The robot's battery weighs 9.5 kg and must stay put over sills, yet come out quickly for exchange. A tray already holds it front and rear; you hold it down and sideways.

Heights are from the steel base plate, 4 mm thick. The battery is 160 mm wide and 203 long, and its top is at 150. Foam tape 3 mm thick, pressed to 2, goes between it and your part. M4 threads in the base lie 94 mm either side of the battery's middle, in pairs 14 mm apart lengthwise. From the middle of those pairs, the battery's middle lies 37 mm behind, its carrying handle begins 24.5 mm behind, and a cable fence stops 18 mm ahead.

Leads run past both sides, from 83.5 to 91 mm out from the battery's middle and at heights from 35 to 120 mm; the fence stands just outside them. The deck comes down to 158. Take a net upward jolt of 95 N. One per robot, 60 a year.

A strap in three pieces does both jobs: two folded side pieces stay on the base, and a flat bar across them comes off alone with four screws. All are laser-cut from DC01, the side pieces 2 mm thick and the bar 3, and zinc-plated; 60 a year need no press tool.

Inside it is 162 mm wide, 1 mm clear of the battery on each side, so the legs also stop it sliding. Their outsides are at 83, just within the leads. The inner height of 152 is the battery's 150 plus the pressed foam. The bar's top is at 155, 3 below the deck.

The strap is 30 mm wide, which leaves 9.5 to the carrying handle and 3 to the fence. Feet 20 mm long take the two pairs of M4 screws, with room beside each leg for a screw head, and under the lip above it for an angled key. The side pieces are screwed down before the leads are laid.

A strap in one piece does not come out quickly: its feet reach out to 103 under the leads, which catch them as it is lifted, and the fence keeps the leads from being pushed aside. So the feet and legs stay, and only the bar is taken off. Each side piece has a lip 20 mm long, turned outward with its upper face at 152, with two M4 clinch nuts 94 from the middle, pressed in from below. The bar of 206 x 30 x 3 mm lies across the lips on four countersunk M4 x 8 screws. Its holes are 4.5 wide, countersunk to 9, and lie over the nuts, 7 either side of its long middle line. With it off, the battery lifts out between the legs.

The program draws one side piece in its place; the other is the same piece, turned half round. The bar is flat, and the sizes above are all that its cutting needs.

The strap lies ahead of the battery's middle, so a jolt tips the battery about its front edge, and the strap takes 95 x 101.5 / 64.5 = 150 N. Spread over a folded top of 2 mm, that gives 150 x 162 / 8 = 3.0 Nm on 30 x 2² / 6 = 20 mm³, about 152 MPa if the corners gave no help: over the 140 at which DC01 may yield. The 3 mm bar, held 94 either side of the middle, gets 75 x (94 - 40.5) = 4.0 Nm on 30 x 3² / 6 = 45 mm³, about 89 MPa, and holds without them. It pulls on each side piece 12 outside the middle of the leg, which gives 75 x 12 = 0.9 Nm on 20 mm³, 45 MPa.

The part in FreeCAD (millimetres):

```python
"""Battery strap: the side piece. Two stay on the base, and a flat bar across them comes off alone."""

import FreeCAD as App
import Part
from FreeCAD import Vector

CLEAR = {3: 3.4, 4: 4.5, 5: 5.5, 6: 6.6, 8: 9}
CLINCH = 5.4  # hole for a clinch nut M4
SKIN, BEND_R = 2, 2
BATTERY = (160, 203, 148)
STRAP_W = 30
STRAP_FOOT = 20
STRAP_SPAN = BATTERY[0] + 2
FOAM_FITTED = 2
STRAP_H = SKIN + BATTERY[2] + FOAM_FITTED
STRAP_SCREWS = [(STRAP_SPAN / 2 + SKIN + 11, y) for y in (-7, 7)]  # in the foot, and above them in the lip


def rounded_block(x, z, length, width, height, radius):
    """A box centred on y = 0, with the two edges along y on its low x side rounded."""
    box = Part.makeBox(length, width, height, Vector(x, -width / 2, z))
    edges = [e for e in box.Edges
             if abs(e.CenterOfMass.x - x) < 1e-3 and abs(e.CenterOfMass.y) < 1e-3]
    return box.makeFillet(radius, edges)


def holes(points, d, depth, z=0):
    """Cylinders for holes from height z, upward."""
    return [Part.makeCylinder(d / 2, depth, Vector(x, y, z)) for x, y in points]


def side_piece(inside, height, foot, width):
    """A side piece: a leg, with foot and lip turned outward."""
    near, far = inside / 2, inside / 2 + SKIN + foot
    outer = rounded_block(near, 0, far - near, width, height, BEND_R + SKIN)
    # the inner block runs past the open sides
    inner = rounded_block(near + SKIN, SKIN, foot + 10, width + 10, height - 2 * SKIN, BEND_R)
    return outer.cut(inner)


part = side_piece(STRAP_SPAN, STRAP_H, STRAP_FOOT, STRAP_W)
part = part.cut(holes(STRAP_SCREWS, CLEAR[4], SKIN))
part = part.cut(holes(STRAP_SCREWS, CLINCH, SKIN, STRAP_H - SKIN))  # the nuts are pressed in from below

result = part
Part.show(result)
```
